- Lies under a polystyrene Petri dish in its casing and spreads the push of four sponge cushions over the dish's base.
- Dish base: 55.6 mm across. The seat round it is 55.8 mm across.
- Cushions: cut 10.4 mm across and squeezed into 10 mm holes in the casing's floor, centred on a 45 mm circle, each pushing up with 5 to 6 N.
- The casing's floor lies 1.6 mm below the dish's base, or up to 0.45 mm less as dishes vary. The pad must not touch it, or the cushions no longer carry the dish.
- The dish is changed from time to time. A lip holds it down, so the casing's two halves are parted for this, and close again round pad and dish from the sides.
- One in each product, five products a year.

Between dish and floor there are only 1.6 mm, and part of that must stay open for the cushions to work. A rubber disc 1 mm thick leaves 0.6 mm, more than the 0.45 mm by which dishes vary.

At 55.5 mm across it lies in the closed 55.8 mm seat with 0.15 mm a side and supports almost the whole base. Above the floor the cushions reach 27.7 mm from the axis, so the disc's 27.75 mm radius just covers them when it lies centred; a disc under 55.4 mm across would leave their edges uncovered. Rubber also keeps the smooth base from creeping round under the needles.

It has no holes and no upper side to mistake, and is laser-cut from sheet.

The model, in CadQuery:

```python
"""Dish pad."""

import cadquery as cq

DISH_PAD, DISH_PAD_D = 1, 55.5

result = cq.Workplane("XY").circle(DISH_PAD_D / 2).extrude(DISH_PAD)
```
